An indoor driverless base needs a panel that closes its front end between the scanners' viewing slot and the top frame. Measured from the base's middle at floor level, with x forward, the frame's underside is at z = 296 mm and has M5 threads at x = 628, y = ±150, in a land from x = 595 to 675; the corner covers on either side show their outer faces at x = 650 and end at y = ±235.75, and nothing may hang below z = 208, where the scanners look out. The panel bears its own weight and knocks from shoes and bags, visitors see it, and we need one a year.

The panel hangs from above and must not show a screw, so it is one sheet with its top edge folded in. The face is 88 mm high, from the frame down to exactly 208, and the 32 mm flange lies flat under the frame's land. Two 5.5 mm holes sit 22 mm behind the face, which leaves a button head clear of the bend and 7 mm of sheet behind the hole.

I use 3 mm 5052-H32, which takes the fold at a 3 mm inside radius. Its section is 82 + 26 mm straight and 7 mm round the bend, so it weighs 115 mm of sheet x 468.5 x 3 mm, or 0.43 kg, little for two M5 screws. The fold also stiffens the long upper edge against knocks. The width of 468.5 mm leaves a 1.5 mm seam at each corner cover. Laser cutting and one fold need no tool of their own, and powder coat finishes the sheet.

The part in FreeCAD (millimetres):

```python
"""Upper end cover, drawn a quarter turn from its place: y here is the base's x, forward. The origin is the base's middle at floor level."""

import FreeCAD as App
import Part
from FreeCAD import Vector

CLEAR = {2: 2.4, 3: 3.4, 4: 4.5, 5: 5.5, 6: 6.6, 8: 9, 10: 11}  # ISO 273, medium
DECK_Z, DECK_T, TOP_FRAME_T = 322, 6, 20
CHASSIS_TOP = DECK_Z - DECK_T - TOP_FRAME_T
COVER_X = 650
COVER_T = 3
SEAM_Y = 235
SEAM_GAP = 1.5
SLOT_Z = (188, 208)  # the scanners look out between these, at 198: under the 200 of a lying person, ISO 3691-4
LEDGE = 32  # the covers' flanges


def bend(points, radius):
    """Two lines at a right angle, with a round corner."""
    start, corner, end = points
    u = (start - corner).normalize()
    v = (end - corner).normalize()
    a = corner + u * radius
    b = corner + v * radius
    middle = corner + (u + v) * radius - (u + v).normalize() * radius
    return [
        Part.LineSegment(start, a).toShape(),
        Part.Arc(a, middle, b).toShape(),
        Part.LineSegment(b, end).toShape(),
    ]


def folded(outside, inside, thickness, radius):
    """The section of a bent sheet, from the corners of its two faces."""
    edges = bend(outside, radius + thickness)
    edges.append(Part.LineSegment(outside[-1], inside[-1]).toShape())
    edges += bend(inside[::-1], radius)
    edges.append(Part.LineSegment(inside[0], outside[0]).toShape())
    return Part.Face(Part.Wire(edges))


END_HANGERS = [(COVER_X - 22, y) for y in (-150, 150)]


def cover(face, width, z0, z1, ledge=LEDGE):
    """A sheet that faces +y, with its top edge folded in."""
    t = COVER_T
    x = -width / 2
    outside = [Vector(x, face, z0), Vector(x, face, z1), Vector(x, face - ledge, z1)]
    inside = [Vector(x, face - t, z0), Vector(x, face - t, z1 - t), Vector(x, face - ledge, z1 - t)]
    return folded(outside, inside, t, t).extrude(Vector(width, 0, 0))


def upper_cover(face, width, hangers):
    part = cover(face, width - SEAM_GAP, SLOT_Z[1], CHASSIS_TOP)
    for x, y in hangers:
        part = part.cut(Part.makeCylinder(CLEAR[5] / 2, COVER_T, Vector(x, y, CHASSIS_TOP - COVER_T)))
    return part


result = upper_cover(COVER_X, 2 * SEAM_Y, [(y, x) for x, y in END_HANGERS])
Part.show(result)
```
